A roller chain (06B, 9.525 mm pitch) between a motor and a wheel axle stretches with wear, and this piece takes up the slack from below; 600 a year. It works 54 mm ahead of the axle, where the new chain's underside is about 17 mm below the axle's height and slopes by 18°. The chain runs midway in a lane 18 mm wide between two walls. The outer wall has an upright groove 24.2 mm wide and 4.2 mm deep. The floor is 40 mm below the axle, and an M6 screw that turns in place comes up through it under the chain's middle and ends 19.5 mm above the floor. The piece must rise 12 mm. The cart runs both ways, so this strand may also pull, with 470 N and briefly 940 N. No one will oil it.

The chain slides over the piece without oil, so it is acetal, milled from plate. The material also grips the screw's thread, and the setting does not shake loose.

It is 22 mm thick: it fills the 18 mm lane and reaches 4 mm into the outer wall's groove. At 24 mm wide it has 0.1 mm of play on each side there, so it slides up and cannot turn with the screw.

The top is a crown of 20 mm radius that runs out into 30° slopes. A new chain touches only the crown. From about 5 mm of rise on, the strand comes down toward the axle at more than 30°, and at 12 mm at about 42°. There it also runs over the shoe's edge, which is rounded to only 3 mm and will wear first. It is out of sight while the chain is set from below, so look at it whenever the chain is changed, and renew a worn shoe then. The crown stands 20 mm above the base, which just fits over the floor with a new chain.

The M6 thread goes right through, under the chain's middle, and the link plates ride on either side of the hole. With a worn chain the strand bends by about 60° in all, 42° down toward the axle and 19° toward the motor, so 940 N of pull presses the shoe down with some 940 N. About 6 mm of thread is then still engaged.

The model, in CadQuery:

```python
"""Tension shoe. It slides in the outer wall's groove, and the chain's lower strand runs over its crown, whose centre is its origin.
y points up, and z from the shoe's face at the inner wall toward the outer wall."""

import cadquery as cq
from math import cos, radians, tan

ARM_Y = 58
CORNER_R = 1
MOTOR_PLATE_T = 15
CHAIN_Y = 82
SHOE_W = 24
SHOE_T = 22
SHOE_R = 20
SHOE_SLOPE = 30
SHOE_PLAY = 0.1
MOTOR_PLATE_OUT = ARM_Y + MOTOR_PLATE_T

SHOE_PEAK = SHOE_R / cos(radians(SHOE_SLOPE))
SHOE_EAVES = SHOE_PEAK - SHOE_W / 2 * tan(radians(SHOE_SLOPE))
SHOE_OUTLINE = [(-SHOE_W / 2, 0), (SHOE_W / 2, 0), (SHOE_W / 2, SHOE_EAVES), (0, SHOE_PEAK), (-SHOE_W / 2, SHOE_EAVES)]
SHOE_HOLE = (0, 0, CHAIN_Y - MOTOR_PLATE_OUT - SHOE_PLAY)

shoe = (
    cq.Workplane("XY")
    .polyline(SHOE_OUTLINE)
    .close()
    .extrude(SHOE_T)
    .edges("|Z").edges(">>Y[1]").fillet(3)
    .edges("|Z").edges(">Y").fillet(SHOE_R)
    .edges("|Z").edges("<Y").fillet(CORNER_R)
    .faces("<Y").workplane(origin=SHOE_HOLE).hole(6)
)

result = shoe
```
